- Horizontal slab of a white washstand top, 1,219 x 546 mm, made to look like a thick block.
- Datum: centre of the upper face; y toward the wall.
- Edge strips, 20 mm thick and 102 mm high, are glued round it; their upper 20 mm is bevelled at 45 degrees, and the joint should show only as a line at the corner.
- Below hangs a porcelain basin, bowl 460 x 308 mm with 30 mm corners, centred at y -8. Fired sizes vary by up to 2 %.
- Basin clips hold with M5 x 8 mm anchors at x ±280, y -108 and 92.
- Faucet: three 34.5 mm spigots at x 0 and ±101.5, y 222.
- An adult may sit on the front edge: 1,350 N.
- Water and cosmetics. The shop can't cut stone.
- 2,000 a year.

With stone ruled out, I use 20 mm acrylic slab, which our saws and router cut and which polishes well. All four edges are sawn at 45 degrees to meet the strips.

The basin opening is 450 x 298 mm, 5 mm inside the bowl all round. A bowl fired 2 % small loses 4.6 mm a side, so its rim still stays hidden. The corners are 25 mm in radius, and the upper edge is rounded to 1.5 mm for hands and cloths.

In front of the opening 116 mm of slab remains. Over 1,179 mm between the end strips, the seated adult would put 51 MPa into it alone. Glued to the 102 mm edge strip it sees about 8 MPa, so that joint is structural.

Faucet holes are 35 mm, an easy fit for the spigots. The clip anchors get 6 mm holes from below, 10 mm deep, which leave the upper face whole.

CAD program (CadQuery, mm):

```python
"""Deck."""

import cadquery as cq

SIDES = (-1, 1)
WIDTH = 1219
DEPTH, SLAB = 546, 20
WALL_Y = DEPTH / 2
SPREAD, TAP_HOLE, TAP_Y = 203, 35, WALL_Y - 51  # 8 inch widespread faucet
TAP_X = (-SPREAD / 2, SPREAD / 2, 0)
BOWL_W = 460
BOWL_D = 308
BOWL_R = 30
RIM = 40
BOWL_SET, OVERHANG, EDGE_R = 76, 5, 1.5  # the deck overhangs the bowl, whose fired size varies by 1 to 2 %
BOWL_Y = TAP_Y - BOWL_SET - BOWL_D / 2
CUT_OUT = (BOWL_W - 2 * OVERHANG, BOWL_D - 2 * OVERHANG, BOWL_R - OVERHANG)
CLIPS = [(s * (BOWL_W / 2 + RIM + 10), BOWL_Y + y) for s in SIDES for y in (-100, 100)]


def holes(plane, points, d, depth):
    return plane.pushPoints(points).circle(d / 2).extrude(depth)


cut_out = (
    cq.Workplane("XY")
    .center(0, BOWL_Y)
    .rect(CUT_OUT[0], CUT_OUT[1])
    .extrude(-SLAB)
    .edges("|Z")
    .fillet(CUT_OUT[2])
)
cut_out_rim = cq.selectors.BoxSelector(
    (-BOWL_W / 2, BOWL_Y - BOWL_D / 2, -1),
    (BOWL_W / 2, BOWL_Y + BOWL_D / 2, 1),
)

deck = (
    cq.Workplane("XY")
    .rect(WIDTH, DEPTH)
    .extrude(-SLAB, taper=45)
    .cut(cut_out)
    .edges(cut_out_rim)
    .fillet(EDGE_R)
    .cut(holes(cq.Workplane("XY"), [(x, TAP_Y) for x in TAP_X], TAP_HOLE, -SLAB))
    .cut(holes(cq.Workplane("XY").workplane(offset=-SLAB), CLIPS, 6, SLAB / 2))
)

result = deck
```
